Design the lower shell of a small quadcopter, which carries everything else; 50,000 a year. The datum is the craft's centre in the plane of the arm axes, nose toward -y. Four 9 mm tubes lie at 36° to the cross axis, aimed at points 24.2 mm ahead of and behind centre; 19 mm out from there each has a 2 mm hole underneath. A clamp from above is screwed down at (±12.9, ±42.2), and at (±17.9, ±28.5) right through to a battery carrier whose top is at z -6.5. A circuit board sits at z -1.3 on screws at (±13, 0) and (±9.4, 47.3). A cover, 84 mm wide at the shoulders, meets the rim at z -1 and is screwed from below at (±17, ±48); the shell also closes the open mouth under its nose. A power socket, 10.2 mm wide and 5.2 mm high, hangs under the board's tail with its mouth at y 63, and a 3 mm status lamp points aft at x -12, z -0.05. Two foam pads for the battery, 6 x 20 x 3 mm, stick to the shell's underside at y -20 and 18. All screws are 1.7 mm. Each tube lifts 1.5 N at 109 mm; landings push 40 N up through the carrier. The board sheds 6.5 W in bursts.

The shell must be light, yet hold four levers true, so I mould it in PA6-GF30 with 1.2 mm walls, as a shallow pan with sides drafted 8°.

Each tube rests in two saddle ribs, 15.5 and 22.5 mm out, bored 0.08 mm under its diameter so that it can't rattle. A taper peg fills the tube's hole without play and fixes both its length and its turn.

The clamp seats on the four through-screw bosses, at z 0.3. The other four bosses stop 0.2 mm lower, so their screws can pull the clamp onto the tubes. Under the through-screws I add 4 mm wells for spigots on the carrier, which are to keep sideways landing loads off the screws. The 3.7 mm spigots have 0.15 mm of play all round; in 1.9 mm holes, as the cover's screws have, the through-screws would have only 0.1 mm and touch first. So I make these four holes 2.2 mm, which gives the screws 0.25 mm and leaves the bosses a 0.9 mm wall. The clamp's four holes above them must be 2.2 mm too, or the screws touch there first; I ask its designer for that.

Bosses lift the board 4 mm off the floor. Five slots of 9 x 1.8 mm in the front of the floor let in cooling air, 77 mm² in all. Shallow cups centre the cover's posts.

CAD program (CadQuery, mm):

```python
"""Frame."""

import math
import cadquery as cq

MOTOR_SQUARE = 177
ARM_ANGLE = 36
ARM_RUN = MOTOR_SQUARE / 2 / math.cos(math.radians(ARM_ANGLE))
ARM_CROSSING = MOTOR_SQUARE / 2 * (1 - math.tan(math.radians(ARM_ANGLE)))
CORNERS = {"front left": (1, -1), "front right": (-1, -1), "rear right": (-1, 1), "rear left": (1, 1)}
WALL = 1.2
DRAFT = 1
PLAY = 0.1
SCREW_PILOT = 1.35
SCREW_CLEAR = 1.9
HOLDER_CLEAR = 2.2  # wider, so that the holder's spigots touch before its screws do
SCREW_HEAD_D = 3.2
BOSS_D = 4
ARM_D = 9
TUBE_WALL = 0.5
ARM_LENGTH, ARM_END = 85, 11
ARM_START = ARM_RUN - ARM_END - ARM_LENGTH
PEG_AT, PEG_HOLE, PEG_H, PEG_TAPER = 19, 2, 1.2, 10  # a taper peg fills its hole without play
ARM_GRIP = 0.08  # by so much saddles and arches are tighter than the tube
SEAM_Z, UNDERSIDE_Z = -1, -6.5
FLOOR_Z = UNDERSIDE_Z + WALL
MOUTH_Y, MOUTH_Z, MOUTH_ANGLE = -71, -2.2, 49
SEAM_BEND_Y, CHIN_Y, CHIN_ANGLE = -56, -52, 9.5
NOSE_PLAN = [(7.5, -80), (18.2, SEAM_BEND_Y), (21.8, -54.6), (26.2, -56), (42, -34.2), (42, -32), (21.5, -1), (18.5, 17)]
WAIST_X, FAIRING_Y, TAIL_Y = 18.5, 22, 56
TAIL_PLAN = [(27.5, 37.5), (25.5, 61), (19, 63), (15, TAIL_Y)]
SNOUT_PLAN = [(9.8, TAIL_Y), (9.4, 63)]
FRAME_DRAFT, FRAME_EDGE = 8, 2.5
ROOF = [
    (-82, -0.5, (2.5, -1), (4.5, -3), (7.5, -7.5), (13, -10), (22, -11), (31, -12)),
    (-77, 4.5, (3.2, 3.8), (5.3, 1.7), (9, -4.5), (14, -7.5), (23, -8.5), (32, -9.5)),
    (-71, 10, (4.5, 9.4), (7.2, 6.6), (11.6, -1), (16, -3.8), (24, -4.8), (33, -6)),
    (-63, 15.2, (5.5, 14), (9.5, 9.5), (14.3, 2), (19, 0.2), (26, 0), (35, -1.5)),
    (-56, 18.8, (6.5, 17), (11.5, 11.6), (16, 4.6), (21.5, 3.6), (28, 4.4), (38, 3.6)),
    (-50, 21, (7.6, 18.6), (12.8, 13), (16.8, 7.4), (24, 7), (32, 7.8), (42, 6)),
    (-43, 22.8, (8, 20.6), (13.5, 15), (17.8, 9.4), (28, 9.2), (36, 9), (46, 4)),
    (-36, 23.8, (8, 21.8), (13.8, 16.2), (18.3, 11), (30.5, 10.4), (38, 6.6), (47, -2)),
    (-25, 24.2, (8, 22.3), (13.6, 17.5), (17.5, 14), (23.5, 12.8), (32, 6.6), (41, -4)),
    (-12, 23.2, (7, 21.7), (11.8, 18.8), (15.5, 16.6), (19.5, 14.2), (26, 6.5), (32, -3)),
    (0, 21.3, (6, 20.4), (10.5, 18.3), (14, 15.8), (17.5, 12), (21.2, 5.5), (25.5, -2)),
    (17, 18.4, (5.5, 17.7), (10, 15.8), (13, 13.9), (16, 11.2), (18.7, 8), (23, 2)),
    (30, 15.9, (5, 15.2), (9.5, 13.6), (13, 11.8), (16, 10.2), (18.7, 8.6), (23, 5)),
    (42, 13, (5, 12.2), (9, 10.8), (13, 9), (16, 7.6), (18.7, 6), (23, 3)),
    (50, 10.2, (5, 9.4), (9, 7.8), (13, 5.8), (16, 4.2), (18.7, 2.6), (23, 0)),
    (58, 6, (5, 5.3), (9, 3.7), (13, 1.6), (16, 0.2), (18.7, -1), (23, -3)),
]
ROOF_STEP = 3.5
CHIN_NOTCH = (3, 1.6, 0.5)
INLETS, INLET_SIZE, INLET_PITCH, INLET_Y = 5, (9, 1.8), 3.6, -45
CANOPY_POST = (17, 48)
POST_FOOT_Z, POST_CUP_D, POST_CUP_H = -3.5, 6, 1
SADDLES_AT, SADDLE_WIDTH = (15.5, 22.5), 11.4
HOLDER_BOSS, CLAMP_BOSS = (17.9, 28.5), (12.9, 42.2)
WELL_D, WELL_BOSS_D, WELL_Z, WELL_BOSS_Z = 4, 5.8, -2.7, -1.8
CLAMP_Z = 0.3
CLAMP_DRAW = 0.2  # the slit under each clamp screw, across which it draws its arch onto the tube
BAR_WIDTH = 4
RAIL_STOP_X = 16.7
PILOT_FLOOR_Z = UNDERSIDE_Z + 0.7
RIB = 1
BOARD_T = 1
FLIGHT_HOLES = 20
ESC_Z = -1.3
ESC_TOP = ESC_Z + BOARD_T
ESC_SCREWS = [cq.Location((side * x, y, 0)) for x, y in ((13, 0), (9.4, 47.3)) for side in (1, -1)]
ESC_REST, TAIL_REST, REST_D = (14.2, 24), (6.3, 56.5), 1.6
LED_D = 3
LED_WIRE = 0.5
STATUS_X, STATUS_Y, STATUS_Z = -12, 53.5, ESC_TOP + LED_WIRE / 2
PAD_SIZE = (6, 20, 3)
PADS_Y = (-20, 18)
PAD_RECESS = 0.8
PAD_TILT = 3
POWER_Y = 63
XT30_SIZE = (10.2, 9, 5.2)
SIGNS = list(CORNERS.values())


def slope(angle):
    return math.tan(math.radians(angle))


def four(x, y):
    return [cq.Location((sx * x, sy * y, 0)) for sx, sy in SIGNS]


def placed(places, *shapes):
    """Copies of the shapes at all places."""
    return cq.Workplane(obj=cq.Compound.makeCompound([shape.moved(place) for place in places for shape in shapes]))


def flowing(knots, rows, at):
    """The row at one place of a curve that passes through all rows and never overshoots them."""
    k = min(max(sum(u <= at for u in knots) - 1, 0), len(knots) - 2)
    h, t = knots[k + 1] - knots[k], (at - knots[k]) / (knots[k + 1] - knots[k])
    out = []
    for column in zip(*rows):
        rates = [(b - a) / (v - u) for a, b, u, v in zip(column, column[1:], knots, knots[1:])]
        slopes = [rates[0], *(2 * p * q / (p + q) if p * q > 0 else 0 for p, q in zip(rates, rates[1:])), rates[-1]]
        out.append((1 - t) ** 2 * ((1 + 2 * t) * column[k] + t * h * slopes[k]) + t * t * ((3 - 2 * t) * column[k + 1] + (t - 1) * h * slopes[k + 1]))
    return out


def narrowed(points, inset):
    """The corners of a counterclockwise polygon whose sides have all moved inward."""
    out = []
    for before, (x, y), after in zip(points[-1:] + points[:-1], points, points[1:] + points[:1]):
        a = math.atan2(y - before[1], x - before[0])
        b = math.atan2(after[1] - y, after[0] - x)
        miter = inset / math.cos((b - a) / 2)
        out.append((x - miter * math.sin((a + b) / 2), y + miter * math.cos((a + b) / 2)))
    return out


def tapered(points, z0, z1, angle, full_at):
    """The polygon carried from z0 to z1, narrowing that way by the draft; it has its drawn size at full_at."""
    way = math.copysign(1, z1 - z0)
    start, end = [[(x, y, z) for x, y in narrowed(points, way * (z - full_at) * slope(angle))] for z in (z0, z1)]
    sides = [[start[k - 1], start[k], end[k], end[k - 1]] for k in range(len(points))]
    faces = [cq.Face.makeFromWires(cq.Wire.makePolygon(loop, close=True)) for loop in (start, end, *sides)]
    return cq.Solid.makeSolid(cq.Shell.makeShell(faces))


def post(d, z0, z1, angle=DRAFT):
    """A drafted boss or core pin from its root at z0 to its tip at z1, where it is d across."""
    h = abs(z1 - z0)
    return cq.Solid.makeCone(d / 2 + h * slope(angle), d / 2, h, cq.Vector(0, 0, z0), cq.Vector(0, 0, math.copysign(1, z1 - z0)))


def rib(length, width, z0, z1, at=(0, 0)):
    outline = [(at[0] + sx * length / 2, at[1] + sy * width / 2) for sx, sy in ((-1, -1), (1, -1), (1, 1), (-1, 1))]
    return tapered(outline, z0, z1, DRAFT, z1)


def rod(d, start, end):
    run = cq.Vector(end) - cq.Vector(start)
    return cq.Solid.makeCylinder(d / 2, run.Length, cq.Vector(start), run)


def arm_root(sx, sy):
    """Where an arm's axis meets the centre line, with +x along the arm."""
    return cq.Location((0, sy * ARM_CROSSING, 0), (0, 0, math.degrees(math.atan2(sy * slope(ARM_ANGLE), sx))))


ARM_ROOTS = [arm_root(sx, sy) for sx, sy in SIGNS]


def plan(half, inset=0):
    return narrowed([*half, *((-x, y) for x, y in half[::-1])], inset)


def roof_point(y, across):
    crown, *side = flowing([r[0] for r in ROOF], [[r[1], *(v for p in r[2:] for v in p)] for r in ROOF], y)
    half = list(zip(side[::2], side[1::2]))
    x, z = flowing(range(-len(half), len(half) + 1), [*((-x, z) for x, z in half[::-1]), (0, crown), *half], across)
    return cq.Vector(x, y, z)


def roof(inset):
    """All that lies under the canopy's skin, or so far inside it."""
    ys = [ROOF[0][0] + k * ROOF_STEP for k in range(round((ROOF[-1][0] - ROOF[0][0]) / ROOF_STEP) + 1)]
    grid = [[roof_point(y, k / 2) for k in range(-12, 13)] for y in ys]
    near = lambda items, k: (items[max(k - 1, 0)], items[min(k + 1, len(items) - 1)])
    sections = []
    for i, row in enumerate(grid):
        line = []
        for k, point in enumerate(row):
            (left, right), (ahead, behind) = near(row, k), near(grid, i)
            normal = (right - left).cross(behind[k] - ahead[k]).normalized()
            line.append(point - cq.Vector(normal.x, 0, normal.z) * (inset / (1 - normal.y ** 2)))
        foot = [cq.Vector(p.x, p.y, -20) for p in (line[-1], line[0])]
        skin = cq.Edge.makeSpline(line, parameters=list(range(len(line))))
        sections.append(cq.Wire.assembleEdges([skin, *cq.Wire.makePolygon([line[-1], *foot, line[0]]).Edges()]))
    return cq.Solid.makeLoft(sections)


def under_seam():
    """All that lies below the seam and ahead of the mouth."""
    return (
        cq.Workplane("YZ")
        .polyline([(MOUTH_Y - 40, -40), (110, -40), (110, SEAM_Z), (SEAM_BEND_Y, SEAM_Z), (MOUTH_Y, MOUTH_Z), (MOUTH_Y - 40, MOUTH_Z + 40 * slope(MOUTH_ANGLE))])
        .close()
        .extrude(90, both=True)
    )


def beyond(plane, inset=0):
    """All that lies on the upper side of a plane, or of one so far above it."""
    return cq.Workplane(plane).workplane(offset=inset).rect(400, 400).extrude(200)


MOUTH_PLANE = cq.Plane((0, MOUTH_Y, MOUTH_Z), (1, 0, 0), (0, slope(MOUTH_ANGLE), 1))
CHIN_PLANE = cq.Plane((0, CHIN_Y, UNDERSIDE_Z), (1, 0, 0), (0, slope(CHIN_ANGLE), 1))


def frame_body(inset):
    """The lower shell as one solid, or the room so far inside it; both run on above the seam."""
    outline = plan([*NOSE_PLAN, (WAIST_X, FAIRING_Y), *TAIL_PLAN, *SNOUT_PLAN], inset)
    return (
        cq.Workplane(obj=tapered(outline, SEAM_Z + 1, UNDERSIDE_Z + inset, FRAME_DRAFT, SEAM_Z))
        .faces("<Z")
        .edges()
        .fillet(FRAME_EDGE - inset)
        .intersect(beyond(CHIN_PLANE, inset))
        .intersect(beyond(MOUTH_PLANE, inset))
    )


def chin():
    """The plate that closes the canopy's mouth."""
    return (
        cq.Workplane(obj=tapered(plan(NOSE_PLAN[:2], WALL + 2 * PLAY), MOUTH_Z - 0.6, 12, 2 * DRAFT, SEAM_Z))
        .intersect(beyond(MOUTH_PLANE))
        .cut(beyond(MOUTH_PLANE, WALL))
        .intersect(roof(WALL).moved(cq.Location((0, 0, -3 * PLAY))))
    )


def pad_seat(y):
    """On the face that an upper battery pad sticks to; it rises toward the tail."""
    return cq.Plane((0, y, UNDERSIDE_Z + PAD_RECESS), (1, 0, 0), (0, -slope(PAD_TILT), 1))


def pad_pocket(y, grow=0):
    """The pocket of an upper battery pad, or the hump that it makes in the floor."""
    block = rib(PAD_SIZE[0] + 0.6 + 2 * grow, PAD_SIZE[1] + 0.6 + 2 * grow, UNDERSIDE_Z + (WALL / 2 if grow else -1), ESC_Z, (0, y))
    return cq.Workplane(obj=block).cut(beyond(pad_seat(y), grow))


def frame_recesses():
    """The underside's wells for the heads of the canopy screws and for the holder's spigots, the pockets of the battery pads, and the notch in the chin."""
    heads = placed(four(*CANOPY_POST), post(SCREW_HEAD_D + 0.4, UNDERSIDE_Z - 1, POST_FOOT_Z - WALL))
    spigots = placed(four(*HOLDER_BOSS), post(WELL_D, UNDERSIDE_Z - 1, WELL_Z))
    edge = UNDERSIDE_Z + (CHIN_Y - MOUTH_Y) * slope(CHIN_ANGLE)
    notch = rib(*CHIN_NOTCH[:2], UNDERSIDE_Z, edge + CHIN_NOTCH[2], (0, MOUTH_Y + CHIN_NOTCH[1] / 2))
    return [heads, spigots, *map(pad_pocket, PADS_Y), notch]


def frame_notches():
    """Room for the four arms, the power socket and the status lamp."""
    arms = placed(ARM_ROOTS, rod(ARM_D + 2 * PLAY, (SADDLES_AT[1] + 2, 0, 0), (50, 0, 0)))
    power = rib(XT30_SIZE[0] + 3 * PLAY, 2 * XT30_SIZE[1] + 4 * PLAY, 0, UNDERSIDE_Z - 1, (0, POWER_Y))
    return [arms, power, rod(LED_D + 2 * PLAY, (STATUS_X, STATUS_Y, STATUS_Z), (STATUS_X, TAIL_Y + 2, STATUS_Z))]


def peg():
    tip, root = PEG_H - ARM_D / 2, FLOOR_Z - WALL / 2
    return post(PEG_HOLE - 2 * (PEG_H - TUBE_WALL / 2) * slope(PEG_TAPER), root, tip, PEG_TAPER).moved(cq.Location((PEG_AT, 0, 0)))


root = FLOOR_Z - WALL / 2
well_bosses = placed(four(*HOLDER_BOSS), post(WELL_BOSS_D, root, WELL_BOSS_Z)).intersect(frame_body(WALL / 3))
frame = frame_body(0).intersect(under_seam()).cut(frame_body(WALL)).union(chin())
# saddles and pegs of the arms
frame = (
    frame.union(placed(ARM_ROOTS, *[rib(WALL, SADDLE_WIDTH, root, 0, (along, 0)) for along in SADDLES_AT]))
    .union(placed(ARM_ROOTS, rib(SADDLES_AT[1] - SADDLES_AT[0], PEG_HOLE + 0.9, root, -ARM_D / 2 + 0.4, (PEG_AT, 0))))
    .cut(placed(ARM_ROOTS, rod(ARM_D - ARM_GRIP, (ARM_START - 1, 0, 0), (SADDLES_AT[1] + 2, 0, 0))))
    .union(placed(ARM_ROOTS, peg()))
)
# bosses that the clamp plate seats on, lower ones for the clamp screws, and stops that take a driver's push off its bars
frame = (
    frame.union(placed(four(*HOLDER_BOSS), post(BOSS_D, root, CLAMP_Z)))
    .union(placed(four(*CLAMP_BOSS), post(BOSS_D, root, CLAMP_Z - CLAMP_DRAW)))
    .union(placed(four(RAIL_STOP_X, FLIGHT_HOLES / 2), rib(RIB + 0.1, BAR_WIDTH - 1, root, CLAMP_Z)))
    .union(well_bosses)
    .cut(placed(four(*HOLDER_BOSS), rod(HOLDER_CLEAR, (0, 0, UNDERSIDE_Z), (0, 0, CLAMP_Z))))
    .cut(placed(four(*CLAMP_BOSS), rod(SCREW_PILOT, (0, 0, FLOOR_Z), (0, 0, CLAMP_Z))))
)
# cups that centre the canopy's posts
frame = (
    frame.union(placed(four(*CANOPY_POST), post(POST_CUP_D, root, POST_FOOT_Z + POST_CUP_H)))
    .cut(placed(four(*CANOPY_POST), post(BOSS_D - 0.2, POST_FOOT_Z + POST_CUP_H, POST_FOOT_Z, 10)))
    .cut(placed(four(*CANOPY_POST), rod(SCREW_CLEAR, (0, 0, UNDERSIDE_Z), (0, 0, 0))))
)
# bosses and rests that hold the speed controller off the floor
tail_rests = [cq.Location((side * TAIL_REST[0], TAIL_REST[1], 0)) for side in (1, -1)]
frame = (
    frame.union(placed(ESC_SCREWS, post(BOSS_D, root, ESC_Z)))
    .cut(placed(ESC_SCREWS, rod(SCREW_PILOT, (0, 0, PILOT_FLOOR_Z), (0, 0, ESC_Z))))
    .union(placed([*four(*ESC_REST), *tail_rests], post(REST_D, root, ESC_Z)))
)
for y in PADS_Y:
    frame = frame.union(pad_pocket(y, RIB))
for room in [*frame_recesses(), *frame_notches()]:
    frame = frame.cut(room)
# air inlets
inlets = (
    cq.Workplane("XY", origin=(0, INLET_Y, UNDERSIDE_Z))
    .rarray(INLET_PITCH, 1, INLETS, 1)
    .slot2D(*INLET_SIZE, 90)
    .extrude(WALL)
)
frame = frame.cut(inlets)

result = frame
```
